Forty-eight times a year we clamp a pair of angular contact bearings on a ball screw with a lock nut, and something must stand between the two.

Start at the bearing's outer face. The journal is 12 mm in diameter and its M12 x 1 thread begins only 1 mm beyond that face. The bearing's inner ring is 17.1 mm across; outside it lie the seal and the fixed outer ring. The lock nut is 22 mm across and would rub on them. The inner ring must be pressed evenly, or the preloaded pair runs rough. The hardest-driven screw can pull with 8 kN in a jam, and it turns at up to 3000 rpm. There are four screws in each machine.

A plain ring does it: 12.2 mm bore, 16.5 mm outside and 2.5 mm long. The outside stays within the inner ring's 17.1 mm, so nothing that turns can touch the seal. The length holds the wide lock nut off the bearing and carries it 1.5 mm past the start of the thread, so it clamps the bearings and does not bottom on plain shaft.

In a jam, 8 kN on 97 mm² is about 83 MPa, which stainless 303 carries, and it turns cleanly from bar.

What matters most is parallel faces. One is faced on the lathe; the other is left by the parting tool and is ground parallel to the first. A tilted face would load one side of the inner ring and bend the journal. The bore's 0.2 mm of clearance lets the ring settle square.

The model, in build123d:

```python
"""Bearing spacer."""

from build123d import *

LOW = (Align.CENTER, Align.CENTER, Align.MIN)
SPACER_D = 16.5
SPACER_BORE = 12.2
SPACER_L = 2.5


def round_bar(d, z0, z1, at=(0, 0), mode=Mode.ADD):
    with Locations((*at, min(z0, z1))):
        Cylinder(d / 2, abs(z1 - z0), align=LOW, mode=mode)


def bore(d, z0, z1, at=(0, 0)):
    round_bar(d, z0, z1, at, Mode.SUBTRACT)


inside = SPACER_BORE
outside = SPACER_D
length = SPACER_L

with BuildPart() as ring:
    round_bar(outside, 0, length)
    bore(inside, 0, length)

result = ring.part
```
